Front end of a servo motor: it bolts to the machine, holds the fixed bearing and carries the stator. Depths run rearward from the machine face; y is up.

- Machine: spigot 130 j6, 3.5 forward; four 11 mm holes on a 165 circle at 45°, for M10 cap screws from behind; 155 square, 186 over the corners.
- Bearing 35 × 72 × 17, depth 12.5 to 29.5, held both ways without play; 2,030 N across, 500 N along.
- Stator: face at 44, bore 141 H7 for 2, then 140.4; corners cut back to 73.7 from the axis. M6 screws at (34, 69.5) and its quarter turns, tips at depth 10. A 3 mm pin at (40.5, 65), tip at 38.6.
- Winding head: radius 51 to twelve flats at 67.3, one at 45°; forward to depth 32.

Peak torque 55 N·m. Coolant splash. 12,000 a year.

The bearing load must reach four bolts through a light part full of bosses, and 12,000 a year pays for a die. So it is die-cast in A380, and the spigot and bearing seat are turned together to share one axis.

An 81 mm hub leaves 4.5 mm round the bearing. Eight ribs tie it to the outer wall, 5 to 6.5 mm thick, and stop at depth 28.5, short of the winding. The bearing rests on a 4 mm lip behind. In front, a groove with a 15° flank takes a bevelled circlip, which wedges out the play.

Solid flange corners would be thick lumps that cast porous. Each bolt therefore has its own full-height boss, with the corner cored round it to a 6 mm floor.

The centring rim stands only at the four cut-back corners, where the wall crosses the 141 mm circle. The M6 threads start at depth 22 and give 12 mm of grip. A 5 mm hole, 3.5 deep, is drilled in the flange face.

The model, in build123d:

```python
"""Front shield."""

from math import cos, pi, radians, sin, tan
from build123d import *

HALF = 77.5
SHOULDER_X, FLANK_LEAN, SHOULDER_R, VALLEY_R = 39.5, 26, 9, 12
STACK_INSET = 0.5
STACK_AT = 44
FLANGE_T, FLANGE_CORNERS, FLANGE_CORNER_R = 12, 186, 2
BOLT_CIRCLE, BOLT_D = 165, 11
SPIGOT_D, SPIGOT_H, DISH_D, DISH_AT, DISH_R = 130, 3.5, 119, 2.5, 4
HUB_D, HUB_AT = 81, 0.5
PIN_XY, PIN_D = (68, 21.5), 5
PIN_DEPTH = 3.5
BOLT_SEAT_D, BOLT_SEAT_AT = 19, FLANGE_T - 0.5  # spot faces for M10 cap screws on ISO 7092 washers; they skim the valleys
BOLT_BOSS_D, BOSS_GAP, EAR_FLOOR, EAR_RIM = 19.5, 7, 6, 2.5  # each bolt's boss has the flange's full height; the ear is cored round it
STOCK, BORE_STOCK, LEAD_IN = 0.5, 0.3, 0.5
DRAFT_OUT = 0.8
FLANGE_DRAFT = 2
DRAFT_IN, DRAFT_SHORT, DRAFT_CORE = 1.5, 3, 1.2
WALL, BODY_WALL, DISH_WALL, ROOT_R = 5, 6, 3.5, 1
ROOM_R = 68
FRONT_BOSS = (27.5, 63, 6)
RIM_D, RIM_H, RIM_PAD_W, PILOT_PLAY = 141, 2.3, 12, 0.04  # centring rims in the stack
RIBS, RIB_T, RIB_GAP = 8, 3.5, 5
TIE_XY = (34, 69.5)
TIE_TAP_AT = 22
TIE_TAP = 16
PITCH = {2.5: 0.45, 4: 0.7, 5: 0.8, 6: 1, 8: 1.25, 12: 1.75}
TAP_DRILL = {4: 3.3, 5: 4.2, 6: 5, 8: 6.8, 12: 10.2}
CLEARANCE = {4: 4.5, 5: 5.5, 6: 6.6}
DRILL_ANGLE, TAP_RUN_OUT = 140, 2
DOWEL_XY = (40.5, 65)
DOWEL_D = 3
DOWEL_DEPTH = 6.5
FRONT_BEARING, FRONT_BEARING_AT = (35, 72, 17, 11, 9), 12.5  # 6207
BORE_CLIP_T = 2.5
CLIP_BEVEL, CLIP_BEVEL_D, BORE_GROOVE_D, BORE_GROOVE_END = 15, 70.5, 76.4, FRONT_BEARING_AT + 0.3
FRONT_SEAT_END = FRONT_BEARING_AT + FRONT_BEARING[2]
HUB_LIP_D, HUB_END = 64, 33.5


def polar(r, angle):
    return r * cos(radians(angle)), r * sin(radians(angle))


def turned(points, angle):
    """The points turned about the axis; a corner keeps its radius."""
    c, s = polar(1, angle)
    return [(x * c - y * s, x * s + y * c, *rest) for x, y, *rest in points]


def pinwheel(*points):
    return [p for k in range(4) for p in turned(points, 90 * k)]


def rounded(corners):
    """A face through corners (x, y) or (x, y, radius)."""
    with BuildSketch() as face:
        Polygon(*[c[:2] for c in corners], align=None)
        for radius in sorted({c[2] for c in corners if len(c) > 2}):
            spots = [Vector(c[:2]) for c in corners if c[2:] == (radius,)]
            fillet([v for v in face.vertices() if any((Vector(v) - s).length < 1e-4 for s in spots)], radius)
    return face.sketch


def spun(corners, arc=360):
    """A solid of revolution about z through corners (r, z) or (r, z, radius)."""
    with BuildPart() as solid:
        with BuildSketch(Plane.XZ):
            add(rounded(corners))
        revolve(axis=Axis.Z, revolution_arc=arc)
    return solid.part


def drafted(sketch, start, end, angle, tip_r=0):
    """A prism that narrows from z = start to z = end, where its edge may be rounded."""
    with BuildPart() as solid:
        with BuildSketch(Plane.XY.offset(start)):
            add(sketch)
        extrude(amount=end - start)
        walls = [face for face in solid.faces() if abs(face.normal_at().Z) < 0.5]
        draft(walls, Plane((0, 0, start), z_dir=(0, 0, end - start)), angle)
        if tip_r:
            fillet(solid.edges().group_by(Axis.Z)[-1 if end > start else 0], tip_r)
    return solid.part


def lean(length, angle):
    return abs(length) * tan(radians(angle))


def core_pin(d, start, end, angle=DRAFT_SHORT):
    """The room of a tapered die pin, d across at its tip."""
    return spun([(0, start), (d / 2 + lean(end - start, angle), start), (d / 2, end), (0, end)])


def drilled_depth(thread, depth):
    return depth + TAP_RUN_OUT * PITCH[thread]


def point_length(d):
    return d / 2 / tan(radians(DRILL_ANGLE / 2))


def drilled_hole(d, depth, face, way):
    """A blind hole from z = face, with the drill's point."""
    return spun([(0, face), (d / 2, face), (d / 2, face + way * depth), (0, face + way * (depth + point_length(d)))])


def tapped_hole(thread, depth, face, way):
    """A blind tapped hole from z = face, with the drill's run-out and point."""
    r, end = TAP_DRILL[thread] / 2, drilled_depth(thread, depth)
    rows = [(0, 0), (thread / 2, 0), (thread / 2, depth), (r, depth), (r, end), (0, end + point_length(2 * r))]
    return spun([(x, face + way * z) for x, z in rows])


def shoulder_x(inset):
    return SHOULDER_X - inset * tan(radians(45 - FLANK_LEAN / 2))


def flank_x(y, inset):
    return shoulder_x(inset) + lean(HALF - inset - y, FLANK_LEAN)


def body_corners(inset=0):
    half, x = HALF - inset, shoulder_x(inset)
    valley = flank_x(0, inset) / (1 + lean(1, FLANK_LEAN))
    return pinwheel((half, x, SHOULDER_R - inset), (valley, valley, VALLEY_R + inset), (x, half, SHOULDER_R - inset))


def flange_corners(inset=0):
    half = HALF - inset
    x = (FLANGE_CORNERS - 2 * inset) * cos(pi / 4) - half
    return pinwheel((half, x, FLANGE_CORNER_R), (x, half, FLANGE_CORNER_R))


def room_section(tie_boss, housing_boss=None):
    """The inside of a casting follows its outside, and passes round the screws' bosses in its shoulders."""
    corners, top = body_corners(BODY_WALL), HALF - BODY_WALL
    way = lambda boss: [(flank_x(boss[1], BODY_WALL), boss[1], 4), boss, (boss[0], top, 2)] if boss else [(*corners[2][:2], 4)]
    return rounded(pinwheel(corners[1], *way(tie_boss), *[(-x, y, r) for x, y, r in way(housing_boss)[::-1]]))


def rim_pads(face, top):
    """Stock for the centring rim, which stands in the four valleys only."""
    with BuildPart() as pads:
        with PolarLocations(RIM_D / 2, 4, 45):
            Box(RIM_PAD_W, RIM_PAD_W, 4 * STACK_AT)
        add(core_pin(RIM_D + 2 * BORE_STOCK, face, top), mode=Mode.INTERSECT)
    return pads.part


def rib(floor, top, reach):
    """A drafted rib along x, from the hub to the wall, with its foot sunk into the floor."""
    root, sunk = RIB_T / 2 + lean(top - floor, DRAFT_IN), floor + (1 if top < floor else -1)
    side = [(root + 2, sunk), (root + 2, floor), (root, floor, ROOT_R), (RIB_T / 2, top, ROOT_R)]
    with BuildPart() as solid:
        with BuildSketch(Plane.YZ.offset(reach[0])):
            add(rounded(side + [(-y, *rest) for y, *rest in side[::-1]]))
        extrude(amount=reach[1] - reach[0])
    return solid.part


def ear_pockets():
    """One on each side of a bolt's boss, and a gap between the two webs that tie the boss to the body."""
    with BuildSketch() as pockets:
        Polygon(*[corner[:2] for corner in flange_corners(EAR_RIM)], align=None)
        with PolarLocations(BOLT_CIRCLE / 2, 4, 45):
            Circle(BOLT_BOSS_D / 2, mode=Mode.SUBTRACT)
            Rectangle(BOLT_BOSS_D, BOSS_GAP, align=(Align.MAX, Align.CENTER))
            Circle(BOLT_D / 2 - BORE_STOCK)
        add(rounded(body_corners(STACK_INSET)), mode=Mode.SUBTRACT)
        offset(amount=-1)
        offset(amount=0.95)
    return [drafted(pocket, FLANGE_T, EAR_FLOOR, DRAFT_SHORT) for pocket in pockets.faces()]


def clip_flank(d):
    """The depth of the bore circlip's bevel, and of its groove's flank, at that diameter."""
    return FRONT_BEARING_AT - BORE_CLIP_T + lean((d - CLIP_BEVEL_D) / 2, CLIP_BEVEL)


def front_shield_casting():
    floor, face, hub_r = DISH_AT + DISH_WALL, STACK_AT + STOCK, HUB_D / 2
    rim_top, seat_r = face + RIM_H, FRONT_BEARING[1] / 2 - BORE_STOCK
    with BuildPart() as casting:
        for end in (-STOCK, FLANGE_T):
            add(drafted(rounded(flange_corners()), FLANGE_T / 2, end, FLANGE_DRAFT))
        add(drafted(rounded(body_corners(STACK_INSET)), FLANGE_T, face, DRAFT_OUT))
        add(ear_pockets(), mode=Mode.SUBTRACT)
        add(rim_pads(face, rim_top))
        add(core_pin(SPIGOT_D + 2 * BORE_STOCK, -STOCK, -SPIGOT_H - STOCK))
        add(drafted(room_section(FRONT_BOSS), rim_top, floor, DRAFT_IN, ROOT_R), mode=Mode.SUBTRACT)
        # Bearing hub and its ribs
        root = hub_r + lean(HUB_END - floor, DRAFT_IN)
        add(spun([(0, floor - 1), (root + 3, floor - 1), (root + 3, floor), (root, floor, ROOT_R), (hub_r, HUB_END, 1), (0, HUB_END)]))
        with PolarLocations(0, RIBS):
            add(rib(floor, HUB_END - RIB_GAP, (hub_r - 1, HALF - WALL)))
        # Dish inside the spigot, and the cored bearing seat
        top, hub_top, seat_end = -SPIGOT_H - STOCK, HUB_AT - STOCK, FRONT_SEAT_END - STOCK
        add(spun([(0, top), (DISH_D / 2, top), (DISH_D / 2 - lean(DISH_AT - top, 4), DISH_AT, DISH_R), (hub_r + 0.3, DISH_AT, 1), (hub_r, hub_top),
                  (seat_r, hub_top), (seat_r - lean(seat_end - hub_top, DRAFT_CORE), seat_end, 1), (0, seat_end)]), mode=Mode.SUBTRACT)
        add(core_pin(HUB_LIP_D - 2 * STOCK, HUB_END, seat_end), mode=Mode.SUBTRACT)
        with PolarLocations(BOLT_CIRCLE / 2, 4, 45):
            add(core_pin(BOLT_D - 1.5, -STOCK, EAR_FLOOR), mode=Mode.SUBTRACT)
        with Locations(*pinwheel(TIE_XY)):
            add(core_pin(CLEARANCE[6], face, TIE_TAP_AT, 2), mode=Mode.SUBTRACT)
            add(core_pin(3.6, TIE_TAP_AT, TIE_TAP_AT - TIE_TAP, 2.3), mode=Mode.SUBTRACT)
    return casting.part


spigot, rim, seat, groove, out = SPIGOT_D / 2, (RIM_D - PILOT_PLAY) / 2, FRONT_BEARING[1] / 2, BORE_GROOVE_D / 2, FLANGE_CORNERS
rim_top = STACK_AT + RIM_H
with BuildPart() as shield:
    add(front_shield_casting())
    # Flange face and spigot
    add(spun([(DISH_D / 2 - 2, -SPIGOT_H - 1), (out, -SPIGOT_H - 1), (out, 0), (spigot, 0), (spigot, LEAD_IN - SPIGOT_H),
              (spigot - LEAD_IN, -SPIGOT_H), (DISH_D / 2 - 2, -SPIGOT_H)]), mode=Mode.SUBTRACT)
    # Hub face, bearing seat and circlip groove
    add(spun([(0, -1), (HUB_D / 2 + 1, -1), (HUB_D / 2 + 1, HUB_AT), (seat + LEAD_IN, HUB_AT), (seat, HUB_AT + LEAD_IN), (seat, clip_flank(2 * seat)),
              (groove, clip_flank(2 * groove)), (groove, BORE_GROOVE_END),
              (seat, BORE_GROOVE_END), (seat, FRONT_SEAT_END), (HUB_LIP_D / 2, FRONT_SEAT_END), (HUB_LIP_D / 2, HUB_END + 1), (0, HUB_END + 1)]),
        mode=Mode.SUBTRACT)
    # Face and centring rim for the stack
    add(spun([(ROOM_R - 2, rim_top), (rim - LEAD_IN, rim_top), (rim, rim_top - LEAD_IN), (rim, STACK_AT), (out, STACK_AT), (out, rim_top + 1),
              (ROOM_R - 2, rim_top + 1)]), mode=Mode.SUBTRACT)
    with PolarLocations(BOLT_CIRCLE / 2, 4, 45):
        Cylinder(BOLT_D / 2, 2 * FLANGE_T, mode=Mode.SUBTRACT)
        add(core_pin(BOLT_SEAT_D, rim_top, BOLT_SEAT_AT, 0), mode=Mode.SUBTRACT)
    with Locations(PIN_XY):
        add(drilled_hole(PIN_D, PIN_DEPTH, 0, 1), mode=Mode.SUBTRACT)
    with Locations(DOWEL_XY):
        add(drilled_hole(DOWEL_D, DOWEL_DEPTH, STACK_AT, -1), mode=Mode.SUBTRACT)
    with Locations(*pinwheel(TIE_XY)):
        add(tapped_hole(6, TIE_TAP, TIE_TAP_AT, -1), mode=Mode.SUBTRACT)

result = shield.part
```
